Two of these shafts go into each coater, 300 a year: one turns the specimen stage, one swings a shutter. Each runs from a motor in air into the vacuum above.

Heights from the bearing housing's mounting face, up positive:
- Bearings 10 × 19 × 5 at -5 to 0 and -25 to -20, kept by DIN 471 circlips on their outer sides.
- A 10 mm lip seal touches at about 4. The shaft enters it from below.
- Coupling hub, bore 10, from -39 to -28; M5 set screw at -34.
- A post with a 7 mm bore, 25.5 deep, plugs on top. The stage's foot must slide from 122.5 to 138.5 and stop there; its M3 set screw is 6 above its foot.

Torque is 1 N m, 2 at peak. A careless hand may push with 50 N, up to 90 above the post's lowest seat.

The seal wants a smooth 10 mm surface and the vacuum wants bare metal, so the shaft is turned from 304 and ground.

A shoulder at 122.5 is the stage's lower stop. The 7 mm spigot above it is 25 mm long. A flat on it, 2.5 mm from the axis and from 127 to 146, takes the set screw, and its ends limit the height travel to 16 mm.

The flat's lower end is the weak section. A 50 N push acts 85.5 mm above it, 4.3 N m; on a section modulus of about 26 mm³ this is some 160 MPa, under the steel's 205.

The last 2 mm below the shoulder taper to 8.4 mm and lead the seal's lip on. The circlip grooves are both below the lip, so no edge crosses it. A second flat, 4.5 mm from the axis at the bottom, takes the coupling's screw, and its burr cannot jam the hub.

The model, in OpenSCAD:

```openscad
// Drive shaft.

$fn = 96;

EDGE = 0.5;  // the usual chamfer of turned pieces
CASE_H = 175;
FOOT_H = 10;
DECK_Z = FOOT_H + CASE_H;
DECK_PLATE_T = 1.5;
COLLAR_Z = DECK_Z + DECK_PLATE_T;
SHAFT_D = 10;
SHAFT_END = -40;
SHAFT_SHOULDER = 122.5;
SPIGOT_D = 7;  // so thick that it bears a knock of 50 N on the stage
SPIGOT_L = 25;
SPIGOT_FLAT = 2.5;
HOUSING_L = 25;
CIRCLIP_Z = [0, -HOUSING_L - 1];
SHAFT_FLAT = 4.5;
SHAFT_SET_Z = -34;
STAGE_SET_Z = 318;
STAGE_DROP = 3;  // at the lowest, the set screw's axis lies 2 over a fixed plate that the post passes through
STAGE_LIFT = 13;
COUPLING_FLAT = [SHAFT_END, SHAFT_SET_Z + 4];
HEIGHT_FLAT = [for (up = [-STAGE_DROP - 1.5, STAGE_LIFT + 1.5]) STAGE_SET_Z - COLLAR_Z + up];

eps = 0.01;

r = SHAFT_D / 2;
spigot = SPIGOT_D / 2 - 0.02;
top = SHAFT_SHOULDER + SPIGOT_L;

// Half section of the turned shaft, as (radius, z)
module profile() {
    difference() {
        polygon([
            [0, SHAFT_END], [r - EDGE, SHAFT_END], [r, SHAFT_END + EDGE],
            [r, SHAFT_SHOULDER - 2], [r - 0.8, SHAFT_SHOULDER],  // the taper leads the seal's lip on
            [spigot, SHAFT_SHOULDER], [spigot, top - EDGE], [spigot - EDGE, top], [0, top]
        ]);
        for (z = CIRCLIP_Z)
            translate([4.8, z - 0.05]) square([r - 4.8 + eps, 1.1]);  // DIN 471 groove
    }
}

difference() {
    rotate_extrude() profile();

    // flat for the coupling
    translate([-r - eps, SHAFT_FLAT, COUPLING_FLAT[0] - eps])
        cube([SHAFT_D + 2 * eps, r - SHAFT_FLAT + eps, COUPLING_FLAT[1] - COUPLING_FLAT[0] + eps]);

    // flat on the spigot; its ends stop the stage's set screw
    translate([-r, -SPIGOT_D / 2, HEIGHT_FLAT[0]])
        cube([r - SPIGOT_FLAT, SPIGOT_D, HEIGHT_FLAT[1] - HEIGHT_FLAT[0]]);
}
```
